This plate closes the top of a robot's base and carries the body, about 23 kg with its load. Datum: the centre between the drive wheels, y negative to the front.

Under it lie, each with an M5 thread, wheel posts at (±118, ±40), spring seats at (±118, 0), pillars at (±112, ±144) and frame tabs at (±75, ±68) and (±115, ±68). Each spring pushes up with 98 N, 166 at full travel. Body posts stand on it at (±139, ±141), held by M8. A lidar hangs under it at (0, −146): head 52 mm, four M3 on a 50 mm square. Cables rise at (0, 165) through a grommet for a 28 mm hole. The outer cover screws down with M4 at (±118, ±168).

That cover, an oval 375 × 445 mm inside, is lowered over the plate. A stop button on it reaches in to y −192, with leads behind. Its plugs must be reached by hand from above, near the front. 2,000 a year.

The plate ties springs, posts and frame together, so I make it one flat piece of 3 mm S235, laser-cut and zinc plated. No bend is needed: the wheel posts, frame tabs and pillars below support it close to every load.

It measures 340 × 388 mm with 95 mm corners, which keep inside the oval cover. Its front edge lies at y −194, so the descending stop button would catch it by 2 mm. A notch 40 mm wide and 13 deep lets button and leads pass.

Two hand holes of 66 × 76 mm flank the lidar, centred at (±65, −144). They leave a 5 mm web beside the lidar's 54 mm opening and stay 14 mm short of the pillar screws' centres. M5 and M8 screws pass through clearance holes into the parts they hold. Only the cover's four M4 screws need threads here, and they get press-in nuts.

The model, in FreeCAD:

```python
"""Deck plate."""

import FreeCAD as App
import Part
from FreeCAD import Vector

PLATE_T = 3
DECK_PLATE = (340, 388, 95)
HAND_HOLE, HAND_HOLE_AT = (66, 76, 10), (65, -144)
CARRIER_X = 118
GUIDE_Y = 40
DUCT_Y = 165
DUCT_HOLE = 28
LIDAR_Y, LIDAR_PITCH, LIDAR_HEAD = -146, 50, 52


def corners(x, y, about=(0, 0)):
    return [(about[0] + i * x, about[1] + j * y) for j in (-1, 1) for i in (-1, 1)]


def grid(pitch, about=(0, 0)):
    return corners(pitch[0] / 2, pitch[1] / 2, about)


PILLARS = corners(112, 144)
POSTS = corners(139, 141)
GUIDES, SPRINGS = ([(s * CARRIER_X, y) for s in (-1, 1) for y in ys] for ys in ((-GUIDE_Y, GUIDE_Y), (0,)))
TAB_SCREWS = [(x, y) for y in (-68, 68) for x in (-115, -75, 75, 115)]
DECK_SCREWS = corners(118, 168)
CLEAR = {3: 3.4, 4: 4.5, 5: 5.5, 6: 6.6, 8: 9}  # clearance holes
CLINCH = {3: 4.2, 4: 5.4, 5: 6.4}


def rounded_plate(x, y, r, about=(0, 0)):
    box = Part.makeBox(x, y, PLATE_T, Vector(about[0] - x / 2, about[1] - y / 2, 0))
    upright = [e for e in box.Edges if abs(e.Vertexes[0].Z - e.Vertexes[1].Z) > PLATE_T / 2]
    return box.makeFillet(r, upright)


def rounds(points, d, height):
    return [Part.makeCylinder(d / 2, height, Vector(x, y, 0)) for x, y in points]


LIDAR_SCREWS = grid((LIDAR_PITCH, LIDAR_PITCH), (0, LIDAR_Y))

plate = rounded_plate(*DECK_PLATE)
cuts = [rounded_plate(40, 26, 6, (0, -DECK_PLATE[1] / 2))]  # lets the stop button pass
for s in (-1, 1):  # the outer cover's leads are plugged in through these
    cuts.append(rounded_plate(*HAND_HOLE, (s * HAND_HOLE_AT[0], HAND_HOLE_AT[1])))
cuts += rounds(GUIDES + SPRINGS + PILLARS + TAB_SCREWS, CLEAR[5], PLATE_T)
cuts += rounds(POSTS, CLEAR[8], PLATE_T)
cuts += rounds(DECK_SCREWS, CLINCH[4], PLATE_T)
cuts += rounds(LIDAR_SCREWS, CLEAR[3], PLATE_T)
cuts += rounds([(0, LIDAR_Y)], LIDAR_HEAD + 2, PLATE_T)
cuts += rounds([(0, DUCT_Y)], DUCT_HOLE, PLATE_T)

result = plate.cut(cuts)
Part.show(result)
```
